One guide roller of a linear carriage must press on the track with about 39 N, adjustable from outside. This lever carries it. Datum: pivot axis at the underside of the surrounding block; x toward the track, y along, z up, in mm.

- Pivot: fixed pin, journal 4.97 diameter, from z 8.5 down to z -2.6, with a head below.
- Roller: 13 diameter, 5 wide, bore 4, replaceable, on a shoulder screw 4 x 10 with M3 x 6 thread, with a 3 mm spacer above it; upright axis at x 0.6, y -10, mid-plane z -5.5.
- Spring: 4 outside diameter, free length 7, 42 N/mm; axis along x at y 8.5, z 4.2; inner end seated in the block at x 5.8.
- Pocket: y -15.7 to 13.8, inner wall x 4.3 with corners of 2.5 radius, roof z 8.5; open outward to the block's face at x -5.1 and downward.
- The lever needs a few tenths of swing and must not tilt on its pin.
- 300 needed yearly.

The roller is 10 mm from the pivot and the spring 8.5 mm, so 39 N at the roller takes 39 x 10/8.5 = 46 N of spring force, or 1.1 mm of compression. An M5 set screw in the outer face gives that setting; behind its thread a 4.2 mm bore guides the spring.

The two forces act at different heights. Their resultant, 85 N, lies at (46 x 4.2 - 39 x 5.5)/85 = -0.25 mm, just below the lever's underside. A hub of 7.2 mm diameter therefore carries the bore 2.5 mm further down. Without it the resultant would miss the bore and the lever would tilt.

The body is 28.5 x 8.9 x 8.4 mm, which leaves 0.5 mm to the pocket's walls and 0.1 mm to its roof. It is milled from 6061-T6 and anodised. The 5 mm pivot hole and the roller screw's 4 mm pilot are reamed together, which keeps roller and pivot parallel.

The part in build123d (millimetres):

```python
"""Rocker. The brief's datum lies at x -32, y 10, z -1.3 here; the axes point the same way."""

from build123d import *

M3 = (3, 0.5, 2.5, 3.4)
M5 = (5, 0.8, 4.2, 5.5)
LEAD_IN = 0.3
PLATEN_W = 49.8
FORCER_W = 50.4
BLOCK_W = 11.9
BLOCK_LOW = -1.3
BLOCK_OUT = FORCER_W / 2 + BLOCK_W
ROLLER_BORE = 4
ROLLER_D = 13
ROLLER_W = 5
GUIDE_X = (PLATEN_W + ROLLER_D) / 2
GUIDE_SPACER = 3
GUIDE_AXLE_L = 10
GUIDE_PILOT = GUIDE_AXLE_L - ROLLER_W - GUIDE_SPACER
AXLE_DRILL = 3.8
PILOT_OVER = 0.3
REAM_SHORT = 0.5
ROCKER_FROM, ROCKER_TO, ROCKER_IN, ROCKER_H, ROCKER_R = -5.2, 23.3, 28.2, 8.4, 2.5
HUB_D, HUB_H = 7.2, 2.5  # the bore reaches below the line of roller and spring force, so the rocker lies along its pin and doesn't cock
PIVOT_X, PIVOT_Y, PIVOT_HOLE = 32, 10, 5  # reamed H7
SPRING_Y, SPRING_Z = 18.5, BLOCK_LOW + ROCKER_H / 2
PRELOAD_TAP = 6.5
HIGH = (Align.CENTER, Align.CENTER, Align.MAX)


def lead_in_hole(diameter, depth=None, lead_in=LEAD_IN):
    CounterSinkHole(diameter / 2, diameter / 2 + lead_in, depth, 90)


def axle_pilot(depth, lead_in=LEAD_IN):
    lead_in_hole(ROLLER_BORE, depth + PILOT_OVER, lead_in)
    Hole(AXLE_DRILL / 2, depth + PILOT_OVER + REAM_SHORT)


with BuildPart() as rocker:
    with BuildSketch(Plane.XY.offset(BLOCK_LOW)):
        with Locations((-(BLOCK_OUT + ROCKER_IN) / 2, (ROCKER_FROM + ROCKER_TO) / 2)):
            RectangleRounded(BLOCK_OUT - ROCKER_IN, ROCKER_TO - ROCKER_FROM, ROCKER_R)
    extrude(amount=ROCKER_H)
    with Locations(Location((-GUIDE_X, 0, BLOCK_LOW), (180, 0, 0))):
        axle_pilot(GUIDE_PILOT)
        Hole(M3[0] / 2)
    with Locations(Location((-PIVOT_X, PIVOT_Y, BLOCK_LOW - HUB_H), (180, 0, 0))):
        Cylinder(HUB_D / 2, HUB_H, align=HIGH)
        lead_in_hole(PIVOT_HOLE)
    with Locations(Location((-BLOCK_OUT, SPRING_Y, SPRING_Z), (0, -90, 0))):
        Hole(M5[0] / 2, PRELOAD_TAP)
        Hole(M5[2] / 2)

result = rocker.part
```
